The pusher of a board loader sits in a box on the tower's front, and this piece is its floor; 200 are needed a year. Take the middle of its rear edge, at floor level, as datum. The tower offers M6 threads 20 mm below it, 153 mm left and right. The box's side walls stand on the floor, their outsides 184 mm from the middle, with M5 screws 169 mm left and right at 45, 260 and 475 mm forward.

Cables and air tubes come up 100 mm to the left, at 32 and 448 mm forward. A small valve hangs below on M3 screws: 15 mm left at 241 mm and 15 mm right at 259 mm. A console stands 192 mm to the left, and the box may project up to 520 mm. When someone leans on the box, the rear edge is pressed against the tower with up to 4 kN.

A floor that also needs an upright face against the tower suggests a shallow folded pan. It is laser cut from 2 mm DC01 and folded down 30 mm on all four sides, 370 x 520 mm overall. That reaches 1 mm past the side walls and leaves 7 mm to the console. The skirts stiffen the thin floor. The corners stay open, so no welding is needed there.

The rear skirt carries two 6.6 mm holes, 20 mm below the floor, for the tower's screws. Pressed with 4 kN, floor and side skirts, about 820 mm² at the line holes, see 4.9 MPa; the rear bend, 720 mm² beyond the ends of the side skirts, sees 5.6 MPa.

Six 5.5 mm holes take the side walls' screws. The valve hangs on two clinched standoffs in 4.2 mm holes, which give more thread than 2 mm of sheet. Lines pass through two 14 mm holes on the left, in rubber grommets with a 10 mm bore. Holes of 28 mm would be easier to thread, but through one a finger can reach the pusher's slider, which runs 80 mm above the floor; ISO 13857 asks for 120 mm behind a round hole of that size. Behind a 10 mm bore 20 mm is enough, and the lines, at most three leads of 3 mm and a 4 mm tube in one hole, can still slide through when the pusher is set across for another board width. The grommets must stay in, for a bare 14 mm hole needs 120 mm too. The right side carries no lines, so it has no such holes.

The part in CadQuery (millimetres):

```python
"""Tray."""

import cadquery as cq

SIDES = (-1, 1)
CLEAR = {3: 3.4, 4: 4.5, 5: 5.5, 6: 6.6, 8: 9, 10: 11, 16: 17}
SHEET = 2
STANDOFF_HOLE = {3: 4.2, 4: 7.1}
POST = 30
FRONT_SILL_Z = 805
SILL_Z = (716, FRONT_SILL_Z - POST / 2)  # the two tubes that carry the pusher box
VALVE_SCREWS = ((-15, -9), (15, 9))
BOX_W = 370
BOX_L = 520
TRAY_Z = 736
TRAY_SKIRT = 30
TRAY_HOLE, TRAY_HOLES = 14, [(-100, y) for y in (-448, -32)]  # for grommets with a 10 mm bore, which keep fingers from the pusher
BOX_SCREW_X = 153  # into the sills
CHEEK_SCREW_X, CHEEK_SCREW_Y = 169, (-475, -260, -45)
PUSH_VALVE_AT = (0, -250)


def block(width, length, z0, z1):
    return (
        cq.Workplane("XY", origin=(0, 0, z0))
        .box(width, length, z1 - z0, centered=(True, True, False))
    )


def channel(width, length):
    """A sheet along y with both long sides folded down into skirts."""
    outer = block(width, length, -TRAY_SKIRT, 0).edges("|Y and >Z").fillet(2 * SHEET)
    inner = block(width - 2 * SHEET, length, -TRAY_SKIRT, -SHEET).edges("|Y and >Z").fillet(SHEET)
    return outer.cut(inner)


edge = 2 * SHEET
tray = (
    block(BOX_W - 2 * edge, BOX_L - 2 * edge, -SHEET, 0)
    .union(channel(BOX_W, BOX_L - 2 * (edge + 1)))
    .union(channel(BOX_L, BOX_W - 2 * (edge + 1)).rotate((0, 0, 0), (0, 0, 1), 90))
    .translate((0, -BOX_L / 2, 0))
)

# holes in the top
tray = (
    tray.copyWorkplane(cq.Workplane("XY"))
    .pushPoints(TRAY_HOLES)
    .hole(TRAY_HOLE, SHEET)
    .pushPoints([(s * CHEEK_SCREW_X, y) for s in SIDES for y in CHEEK_SCREW_Y])
    .hole(CLEAR[5], SHEET)
    .pushPoints([(PUSH_VALVE_AT[0] + x, PUSH_VALVE_AT[1] - y) for x, y in VALVE_SCREWS])
    .hole(STANDOFF_HOLE[3], SHEET)
)

# screw holes in the skirt at y = 0
tray = (
    tray.copyWorkplane(cq.Workplane("XZ"))
    .pushPoints([(s * BOX_SCREW_X, SILL_Z[0] - TRAY_Z) for s in SIDES])
    .circle(CLEAR[6] / 2)
    .cutBlind(SHEET)
)

result = tray
```
